This part closes the rear bearing of a large pump and is one wall of a small gear pump behind it. Datum: floor of the housing's recess, x outward, shaft axis at y 0, z 0, in mm.

- Housing: recess 158 across; bearing bore 110 below it. The bearing's outer ring ends at x -6 and must be held there. Four M8 threads at y and z ±44. Oil inside at up to 4 bar.
- The shaft ends at x 1.5, with a 58 mm snap ring on it.
- Gears, 20 wide, run against a face at x 22, on axes z 0 and z 31.5. Their 20 mm journals reach to x -8 and x 6. Below x 2.5 the first is a flat tang, in a slot in the shaft's end that drives it. Pressure 39 bar loads each journal with 1.4 kN at 1,800 rpm.
- The gear housing bolts on with M8 at (y, z) ±24, 55 and ±34, -15, and two 6 mm dowels at y 0, z -35 and 59.
- 1,500 a year.

One round plate can do both jobs, so I turn it from ductile iron bar. The journals run directly in the iron: 1.4 kN on 20 × 16 mm is 4.4 MPa, low enough to do without bushes.

A spigot of 109.95 mm enters the bearing bore, holds the outer ring at x -6, and carries an O-ring against the case oil. Inside it a 98 mm room, up to x 3, clears the snap ring. Both journal holes open into this room, so oil that leaks along them returns to the case.

The M8 heads that hold the plate are sunk 14 mm, below the face that the gear housing covers. Journals and dowel holes are reamed from that face in one set-up, which keeps the gear centres true to the housing. Beside the mesh, two shallow 6 mm recesses let oil escape that the teeth would trap.

The model, in build123d:

```python
"""Pilot flange.

Drawn with the shaft's axis along z and the floor of the housing's recess at z 298:
x, y and z here are the brief's y, z and x + 298.
"""

from collections import namedtuple
from math import radians, tan
from build123d import *

BARREL_D = 204
RECESS_D = 158
RECESS_X = 298
COVER_SCREWS = [(y, z) for y in (-44, 44) for z in (-44, 44)]
LEAD_IN = 1.2
LEAD_ANGLE = 30
PIN_GRIP = 0.01
POINT, GUN_POINT = 0.5 / tan(radians(70)), 0.3  # length of a 140 degree drill's point and of a gun drill's, in diameters
BEARING_X = 265
BEARING_D = 110
BEARING_WIDTH = 27
CLIP_X = BEARING_X + BEARING_WIDTH
COLLAR_X = CLIP_X + 7  # DIN 471 asks for 4.5 behind the groove
PITCH_R = 52
PILOT_X = 320
PILOT_SCREWS = [(-24, 55), (24, 55), (-34, -15), (34, -15)]
GEAR_CENTRES = 31.5
GEAR_JOURNAL_D = 20
PILOT_DOWELS = [(0, -35), (0, 59)]
COVER_RING = (106, 2)
SQUEEZED, GROOVE_WIDTH = 0.78, 1.35
DOWN = (0, 0, -1)
OUT = (1, 0, 0)
STANDING = (Align.CENTER, Align.CENTER, Align.MIN)
SIDES = {"X": Plane.YZ, "Y": Plane.ZX, "Z": Plane.XY}
M8 = (8, 1.25)
Turned = namedtuple("Turned", "outside inside grooves", defaults=((), ()))
Holes = namedtuple("Holes", "kind places way d depth pitch", defaults=(0,))  # drill, gun, ream, bore, sink, tap or lead
Gland = namedtuple("Gland", "places way ring")  # an O-ring's groove in a face
Pocket = namedtuple("Pocket", "side floor corners tool island floor_r", defaults=(0, 0))
Facing = namedtuple("Facing", "side floor")
Spigot = namedtuple("Spigot", "side floor d")  # a face round a spigot on the shaft's axis
Kidneys = namedtuple("Kidneys", "side floor arcs width tool floor_r", defaults=(0,))  # slots along a circle of radius PITCH_R


def tapped(places, way, thread, depth):
    return Holes("tap", places, way, thread[0], depth, thread[1])


def mouth_d(d):
    return d + 2 * LEAD_IN * tan(radians(LEAD_ANGLE))


def gland_sizes(ring):
    """Inner and outer diameter and depth of a groove in a face."""
    return ring[0], ring[0] + 2 * GROOVE_WIDTH * ring[1], SQUEEZED * ring[1]


def ring_groove(bore, z, ring):
    """The groove in a plug that seals in a bore."""
    half = GROOVE_WIDTH * ring[1] / 2
    return bore - 2 * SQUEEZED * ring[1], z - half, z + half


def at_z(z, points):
    return [(x, y, z) for x, y in points]


def land(d, start, end, edge=0.5):
    """A diameter with a chamfer at each end."""
    return [(d - 2 * edge, start), (d, start + edge), (d, end - edge), (d - 2 * edge, end)]


def plain(d, start, end):
    return [(d, start), (d, end)]


def facing(at, way):
    """A place with its z along way."""
    return Plane(origin=at, z_dir=way, x_dir=(-way[1] / way[0], 1, 0) if way[0] else OUT).location


def outline(corners):
    """Sketches a polygon with rounded corners."""
    with BuildSketch() as sketch:
        with BuildLine():
            Polyline([c[:2] for c in corners], close=True)
        make_face()
        for u, v, *radius in corners:
            if any(radius):
                fillet(sketch.vertices().sort_by_distance((u, v, 0))[0], radius[0])
    add(sketch.sketch)


def turn(shape):
    """Revolves a turned outline about z, less its grooves."""
    ends = [(0, shape.outside[0][1]), (0, shape.outside[-1][1])]
    runs = [[(d / 2, *rest) for d, *rest in run] for run in (shape.outside, shape.inside or ends)]
    with BuildSketch(Plane.XZ) as section:
        with BuildLine():
            for run in runs:
                for a, b in zip(run, run[1:]):
                    if len(b) == 3:
                        RadiusArc(a[:2], b[:2], -b[2])
                    else:
                        Line(a[:2], b)
            for end in (0, -1):
                Line(runs[0][end][:2], runs[1][end][:2])
        make_face()
        for d, start, end in shape.grooves:
            with Locations((d / 2, start)):
                Rectangle(d, end - start, align=Align.MIN, mode=Mode.SUBTRACT)
    revolve(section.sketch, Axis.Z)


def sketch_floor(cut):
    if isinstance(cut, Kidneys):
        for first, last in cut.arcs:
            with BuildLine(mode=Mode.PRIVATE) as path:
                CenterArc((0, 0), PITCH_R, first, last - first)
            SlotArc(path.wire(), cut.width)
    elif isinstance(cut, Spigot):
        Circle(BARREL_D)
        Circle(cut.d / 2, mode=Mode.SUBTRACT)
    else:
        outline(cut.corners)
        if cut.island:
            Circle(cut.island / 2, mode=Mode.SUBTRACT)


def recess(cut):
    """What is cut away above a floor."""
    plane = SIDES[cut.side[1]].offset(cut.floor)
    with BuildPart() as room:
        with BuildSketch(plane) as floor:
            sketch_floor(cut)
        extrude(floor.sketch, 200 if "+" in cut.side else -200)
        if getattr(cut, "floor_r", 0):
            fillet(room.faces().filter_by(plane).sort_by_distance(plane.origin)[0].edges(), cut.floor_r)
    return room.part


def machine(features):
    """Cuts a table of faces, pockets, glands and holes."""
    for cut in features.values():
        if isinstance(cut, Facing):
            split(bisect_by=SIDES[cut.side[1]].offset(cut.floor), keep=Keep.BOTTOM if "+" in cut.side else Keep.TOP)
        elif isinstance(cut, (Pocket, Spigot, Kidneys)):
            add(recess(cut), mode=Mode.SUBTRACT)
        elif isinstance(cut, Gland):
            inner, outer, depth = gland_sizes(cut.ring)
            with BuildSketch(*[facing(at, cut.way) for at in cut.places]) as mouth:
                Circle(outer / 2)
                Circle(inner / 2, mode=Mode.SUBTRACT)
            extrude(mouth.sketch, depth, mode=Mode.SUBTRACT)
        else:
            with Locations(*[facing(at, cut.way) for at in cut.places]):
                Cylinder(cut.d / 2, cut.depth, align=STANDING, mode=Mode.SUBTRACT)
                if cut.kind in ("drill", "gun", "tap"):
                    add(drill_shape(core_d(cut), core_depth(cut), GUN_POINT if cut.kind == "gun" else POINT), mode=Mode.SUBTRACT)
                elif cut.kind == "lead":
                    Cone(mouth_d(cut.d) / 2, cut.d / 2, cut.depth, align=STANDING, mode=Mode.SUBTRACT)


def drill_shape(d, depth, point):
    return Solid.make_cylinder(d / 2, depth) + Solid.make_cone(d / 2, 0, point * d, Plane.XY.offset(depth))


def core_d(hole):
    return round(hole.d - hole.pitch, 1)


def core_depth(hole):
    return hole.depth + 2 * hole.pitch


COVER_FACE_X = 306
COVER_SPIGOT = [(BEARING_D - 1, CLIP_X), *plain(BEARING_D - 0.05, CLIP_X + 0.5, RECESS_X)]
COVER_GROOVE = ring_groove(BEARING_D, CLIP_X + 3.2, COVER_RING)
GEAR_AXES = [(0, 0), (0, GEAR_CENTRES)]
MESH_Z = GEAR_CENTRES / 2
PILOT_FLANGE = Turned(COVER_SPIGOT + land(RECESS_D - 1, RECESS_X, PILOT_X),
                      [*plain(98, CLIP_X, COLLAR_X + 2), (0, COLLAR_X + 2), (0, PILOT_X)], [COVER_GROOVE])
PILOT_FLANGE_CUTS = {"screw seats": Holes("sink", at_z(PILOT_X, COVER_SCREWS), DOWN, 14, PILOT_X - COVER_FACE_X),
                     "screw holes": Holes("drill", at_z(PILOT_X, COVER_SCREWS), DOWN, 9, 23),
                     "journals": Holes("ream", at_z(PILOT_X, GEAR_AXES), DOWN, GEAR_JOURNAL_D, 22),
                     "trapped oil reliefs": Holes("sink", [(x, MESH_Z, PILOT_X) for x in (-6.3, 6.3)], DOWN, 6, 1.5),
                     "dowels": Holes("ream", at_z(PILOT_X, PILOT_DOWELS), DOWN, 6 - PIN_GRIP, 10),
                     "body screws": tapped(at_z(PILOT_X, PILOT_SCREWS), DOWN, M8, 13)}
shape = PILOT_FLANGE
features = PILOT_FLANGE_CUTS

with BuildPart() as piece:
    turn(shape)
    machine(features)

result = piece.part
```
